Our bracelet needs somewhere for an engraved mark: a flat area of 5 by 3 mm or more, readable from either side. The piece that carries it is also part of the band, between the fine chain and the clasp, so it takes the full 15 N pull from end to end.

At each end it hangs on a round ring of 0.5 mm wire, 2.0 mm inside, which must swing freely. It lies against the skin and gets wet every day, so avoid lead and nickel; the colour is silver. It should look like jewellery, with no corners to catch a sleeve. Quantity: 10,000 a year.

A flat piece in this quantity is best stamped: pierced at one station and blanked at the next, from brass C260 strip, then tumbled and silver plated.

An ellipse has no corners. At 9.4 by 4.6 mm, with a hole near each end, it leaves 6.4 mm between the holes, and it is still 3.9 mm high at the ends of a 5 mm long mark.

The holes are 1.0 mm for the 0.5 mm ring wire. That is twice the 0.5 mm strip thickness, which keeps the punches sturdy. Their centres are 7.4 mm apart, leaving a web of 0.5 mm at each end, one strip thickness, so it blanks cleanly. At 15 N the ring tries to shear out two strips of 0.5 by 0.5 mm: 15 / 0.5 = 30 MPa, which is low for brass.

The part in OpenSCAD (millimetres):

```openscad
// Tag.

$fn = 96;

TAG_L = 9.4;
TAG_W = 4.6;
TAG_HOLE = 1.0;
TAG_T = 0.5;
TAG_HOLES = 7.4;  // from centre to centre: a web of one thickness stays at each end

linear_extrude(height = TAG_T, center = true)
    difference() {
        scale([TAG_L, TAG_W])
            circle(d = 1);
        for (x = [-TAG_HOLES / 2, TAG_HOLES / 2])
            translate([x, 0])
                circle(d = TAG_HOLE);
    }
```
